Thirteen keys for an air conditioner's remote control, 200,000 sets a year. x runs along the remote from its middle, y across, z up from the circuit board, in mm.

The shell's face is at z 5, its inside at z 3.2. Openings (along x by y):
- 9.6x18.1 at −18/−11.5, on/off;
- 7.6x15.6 at −18/11.5, −6/±11.5, 6/±11.5;
- 6.6x12.6 at 21.5/±11.5, 33.5/±11.5, seldom used;
- 2.9 round at 40.5/−8, 40.5/0, 40.5/8, for a pen only.

Under each lies a pair of open contact pads. Ribs in the shell come down to z 0.75 at y ±22.2 and, from x −4.5 to 36.5, along y 0. A 4.6 mm screw boss passes at −12.5/0. Solder joints stand 1 mm high at −7.8/0 and 43.8/±4. The display ends at x −25. Keys must return by themselves and survive years of thumbs.

One piece of silicone can be all the keys, their springs and the seal between them. It is compression moulded as a 69 x 46 mm mat, 1 mm thick, which starts just clear of the display. The shell's ribs squeeze it by 0.25 mm, so it can't shift.

Under every key the mat is hollowed by 0.5 mm, 1 mm wider all round than the key. That leaves a 0.5 mm web, which gives under the thumb and springs back. Carbon ink printed under the key then bridges the two pads.

A hollow without a vent shuts its air in against the board, so its key presses hard, and suction can keep it from coming back up. Grooves 2 mm wide and 0.3 mm deep in the mat's underside therefore let the air out. One joins the hollows along each row of keys; it runs at y ±8, so that it meets the outer pen keys' hollows too. A short one leads from the middle pen key's hollow. All three end at the mat's right edge (x 44.3), open to the room in the shell, and none lies under a rib, which could squeeze it shut.

The ten larger keys have 0.3 mm of play all round in their openings. They stand 1.8 mm proud for on/off, 1.4 for the main keys and 0.8 for the seldom-used ones, so fingers can tell them apart. The three pen keys, 2.4 mm across, end 0.5 mm below the face. The larger keys' top edges are rounded by 0.6 mm.

A 5 mm hole clears the screw boss, and 4 mm wide notches clear the solder joints.

The part in CadQuery (millimetres):

```python
"""Keypad. Each key stands on a thin web over its pads, which a print of carbon ink under it bridges."""

import cadquery as cq

BOARD = 1.6
REMOTE = (120, 55, 21)
KEY_X = (-18, -6, 6, 21.5, 33.5)
KEY_Y = 11.5
POWER_KEY, MAIN_KEY, TIMER_KEY = ((9, 17.5), 3, 1.8), ((7, 15), 2.5, 1.4), ((6, 12), 2, 0.8)  # size, corner radius, height over the face
KEYS = list(zip([(x, side * KEY_Y) for x in KEY_X for side in (-1, 1)], [POWER_KEY] + 5 * [MAIN_KEY] + 4 * [TIMER_KEY]))
PIN_KEYS, PIN_KEY_D = [(40.5, 8 * k) for k in (-1, 0, 1)], 2.4  # set, check and reset: sunk, and pressed with a pen
REMOTE_SCREW_X = (-12.5, 49)
REMOTE_BOARD_Z = 14.4
BAY_X = 18
CONTACT_OUT = 25.8
TANG_Y = 4
JOINT_ROOM = 4
VENT = (2, 0.3)  # width and depth of the grooves that let the hollows' air out


def pad(at, size, length, r, taper=0):
    """A rectangle with rounded corners at its start, which narrows upwards by its taper."""
    return (
        cq.Workplane("XY", origin=at)
        .sketch()
        .rect(*size)
        .vertices()
        .fillet(r)
        .finalize()
        .extrude(length, taper=taper)
    )


CONTACTS = [(BAY_X - CONTACT_OUT, 0), *[(BAY_X + CONTACT_OUT, s * TANG_Y) for s in (-1, 1)]]  # the solder joints on the board, clear of all keys
KEYPAD_Z, KEYPAD, KEYPAD_X = REMOTE_BOARD_Z + BOARD, (69, 46), 9.8

face = REMOTE[2] - KEYPAD_Z
part = pad((KEYPAD_X, 0, 0), KEYPAD, 1, 2)
for at, (size, r, height) in KEYS:
    part = part.union(pad((*at, 1), size, face + height - 1, r, taper=1))
    part = part.cut(pad((*at, 0), [s + 2 for s in size], 0.5, r + 1))
part = part.union(
    cq.Workplane("XY", origin=(0, 0, 1)).pushPoints(PIN_KEYS).circle(PIN_KEY_D / 2).extrude(face - 1.5, taper=1)
)
part = part.edges().filter(lambda e: e.Center().z > face).fillet(0.6)
part = part.cut(cq.Workplane("XY").pushPoints(PIN_KEYS).circle(PIN_KEY_D / 2 + 1).extrude(0.5))
part = part.cut(cq.Workplane("XY").center(REMOTE_SCREW_X[0], 0).circle(2.5).extrude(1))
# Notches round the cells' solder joints, open to the screw boss and to the mat's end
for (x, y), way in zip(CONTACTS, (-1, 1, 1)):
    part = part.cut(pad((x + way, y, 0), (JOINT_ROOM + 2, JOINT_ROOM), 1, 1.5))
# Vents along both rows of keys and from the middle pen key, open at the mat's end
for (_, y), start in zip(PIN_KEYS, (KEY_X[0], PIN_KEYS[1][0], KEY_X[0])):
    length = KEYPAD_X + KEYPAD[0] / 2 - start + 1
    part = part.cut(cq.Workplane("XY", origin=(start, y, 0)).box(length, *VENT, centered=(False, True, False)))

result = part
```
